An energy chain brings cables to a lifting carriage inside a column. Each of its ends needs an arm, one on the carriage and one on the column's rear hatch. One design should serve both ends and both sides of the machine.

The two mounting faces look at each other, 200.4 mm apart. On each, take the midpoint between two M6 screws, 36 mm apart across the column, as datum. The chain's end bracket is 52 mm wide and 28 mm high, centred 75 mm to one side, and held by two M5 screws 30 mm apart along the column. The chain bends at a radius of 75 mm, measured to its middle.

At the hatch the arm passes an opening that reaches from 105 mm on the chain's side to 45 mm on the other, 190 mm high. Allow 30 N along the column. 960 a year.

The chain's bend decides the thickness. Its two legs want to lie 150 mm apart. Between faces 200.4 mm apart, with a 28 mm chain, each arm should be (200.4 - 28 - 150) / 2 = 11.2 mm thick. Stock 12 mm plate puts the legs 148.4 mm apart, which the chain takes up.

So the arm is a flat plate, laser-cut from 6061, 131 by 50 mm. It ends flush with the bracket at 101 mm, 4 mm inside the opening, and 30 mm beyond the datum on the other side.

The load acts in the plate's own plane, where it is 50 mm deep, so 30 N is nothing to it. Two 6.6 mm holes take the mounting screws. The M5 threads go right through, and the pattern is symmetrical about the long axis, so the plate can be turned over for the other side.

CAD program (OpenSCAD, mm):

```openscad
// Chain arm.

$fn = 96;

eps = 0.01;

M6_CLEAR = 6.6;
CHAIN_TAP = 5;

BELT_X = 1385;
CHAIN_X = 1310;
CHAIN_W = 52;
CHAIN_SCREWS = [for (y = [-15, 15]) [0, y]];

ARM_T = 12;
ARM_H = 50;
ARM_X = [CHAIN_X - CHAIN_W / 2 - BELT_X, 30];
ARM_R = 6;
ARM_SCREWS = [for (x = [-18, 18]) [x, 0]];

// Cuts holes of one diameter through the arm.
module drill(d, points) {
    for (p = points)
        translate([p[0], p[1], -eps])
            cylinder(d = d, h = ARM_T + 2 * eps);
}

module arm() {
    difference() {
        linear_extrude(ARM_T)
            offset(r = ARM_R) offset(delta = -ARM_R)
                translate([ARM_X[0], -ARM_H / 2])
                    square([ARM_X[1] - ARM_X[0], ARM_H]);

        drill(M6_CLEAR, ARM_SCREWS);
        translate([CHAIN_X - BELT_X, 0, 0])
            drill(CHAIN_TAP, CHAIN_SCREWS);
    }
}

arm();
```
